- Keeps three small solenoid valves in place in a controller's case.
- Datum: midway between two screw bosses, level with their tops. The bosses are 6.4 mm across, at y = ±19.5 mm, for 2.9 mm tapping screws with heads 2.4 mm high.
- Each valve frame is 20 mm along x and 15 mm along y. Their centres are at (-3.5, 8), (-3.5, 31) and (4, -31) mm.
- Each valve stands on a 3 mm foam pad. With its top at the datum level, the pad is pressed to 2 mm.
- Wires cross 5.2 mm above the datum.
- A valve weighs 15 g, so a 50 g parcel shock makes 7.4 N each. Tubes tug the valves sideways.
- 20,000 a year.

One flat bar with two screws replaces a clamp for each valve. It is 75 mm long, enough to reach almost across both outer frames, and 13 mm wide, which covers part of every frame although one is offset. Seated on the bosses, its flat underside brings all three valves to the datum level and so compresses their pads.

At 2.4 mm thick, with screw heads on top, it stands 4.8 mm high and stays under the wires.

Pressure alone would let a tube swing a valve round. Four fins, 3 mm deep, reach down in pairs beside the screws. They are 7.6 mm long and fill the 8 mm gap between two of the frames with 0.2 mm to spare at each end. The other pair stands 0.2 mm from the third frame.

These four stop each frame along one side only: a tug away from them would meet pressure alone, and could swing the valve. So a third pair, of the same size, stands 0.2 mm from the free side of the middle frame. Beyond the outer frames there is no room for more fins: the case wall stands less than 2 mm from one, and the wall of the cell's pocket 0.7 mm from the other. The case's designer is asked for two upright ribs on each of these walls instead, near the frame's ends, 1.4 mm thick and 0.2 mm short of the frame. At 5 mm above the floor they pass the 2 mm pad and reach 3 mm up the frame. Until the case has them, a tug can still swing the outer valves as far as these walls allow.

It is injection moulded in ABS; fins and 3.3 mm holes all point along the pull.

The model, in CadQuery:

```python
"""Valve bar. Presses the three valves into their pads; fins stop the middle one along both sides, and the outer ones along one: their other sides still need ribs in the case."""

import cadquery as cq

WALL, RIB, DRAFT, FINE_DRAFT = 2.4, 1.4, 1.5, 0.5
PLAY = 0.2
CLEAR_D = 3.3
CLAMP_W = 10
VALVES = {"closing": (-13, 16, 0), "opening": (-13, 39, 0), "vent": (-25.5, -23, 180)}
FRAME_W = 15
VALVE_BAR_L = 75
VALVE_SCREW_PITCH = 39


gap = VALVES["opening"][1] - VALVES["closing"][1] - FRAME_W
outline = cq.Sketch().rect(CLAMP_W + 3, VALVE_BAR_L).vertices().fillet(2)
bar = cq.Workplane("XY").placeSketch(outline).extrude(WALL, taper=DRAFT)

rib_x = (CLAMP_W + 1) / 2
rib_ys = [
    -VALVE_SCREW_PITCH / 2,
    VALVE_SCREW_PITCH / 2,
    VALVE_SCREW_PITCH / 2 - FRAME_W - gap,  # on the middle frame's free side
]
ribs = (
    cq.Workplane("XY")
    .pushPoints([(x, y) for x in (-rib_x, rib_x) for y in rib_ys])
    .rect(RIB, gap - 2 * PLAY)
    .extrude(3, taper=FINE_DRAFT)
    .mirror("XY")
)

holes = (
    cq.Workplane("XY")
    .pushPoints([(0, -VALVE_SCREW_PITCH / 2), (0, VALVE_SCREW_PITCH / 2)])
    .circle(CLEAR_D / 2)
    .extrude(WALL, taper=-FINE_DRAFT)
)

result = bar.union(ribs).cut(holes)
```
